A gantry robot's box beam stands on a flat steel foot at each upright. Small braces tie the beam's side walls to the foot, three in front and three behind, 104 mm apart: 720 a year.

Datum: the line where the tube's side face, extended down, meets the foot's top.
- The tube's lower corner has a 20 mm outside radius.
- The foot reaches 35 mm outward. Jacking screws press up on it from below, 7 mm outward and 28 mm beyond the outer braces.
- A welded pad covers the side face from 24 mm up, and stands 12 mm out.
- A guide block runs past, everything from 22 mm outward and 15 mm up.
- The beam tries to roll with 2.5 kN m; its side faces are 350 mm apart.
- The beam is heated to 600 °C after welding.

The roll gives 2.5 kN m / 0.35 m = 7.1 kN a side. The two outer braces stand next to the screws, so I give them all of it, 3.6 kN each. The screws push on the foot just outside the wall, where the rounded corner leaves it unsupported, so the brace has to fill that corner.

Its inner edge follows the 20 mm radius and reaches 6 mm in under the tube. Above the radius it lies on the flat wall up to 23 mm, 1 mm below the pad. Outward it runs 28 mm along the foot, leaving 7 mm of plate for the weld round its end.

From 8 mm outward the top slopes down to 4 mm at the tip. At 22 mm it is under 10 mm high, so the guide block passes 5 mm above.

At 10 mm thick, the 23 mm section at the wall carries 3,600 / 230 = 16 MPa in shear. The curve costs nothing extra on the laser. The steel is S235, like beam and foot, and welds to both.

The model, in build123d:

```python
"""Beam rib."""

from build123d import *

BEAM_R = 20
BEAM_RIB = [(-6, 0), (28, 0), (28, 4), (8, 23), (0, 23), (0, BEAM_R), (-6, BEAM_R)]
BEAM_RIB_T = 10

with BuildPart() as rib:
    with BuildSketch():
        Polygon(*BEAM_RIB, align=None)
        with Locations((-BEAM_R, BEAM_R)):
            Circle(BEAM_R, mode=Mode.SUBTRACT)
    extrude(amount=BEAM_RIB_T)

result = rib.part
```
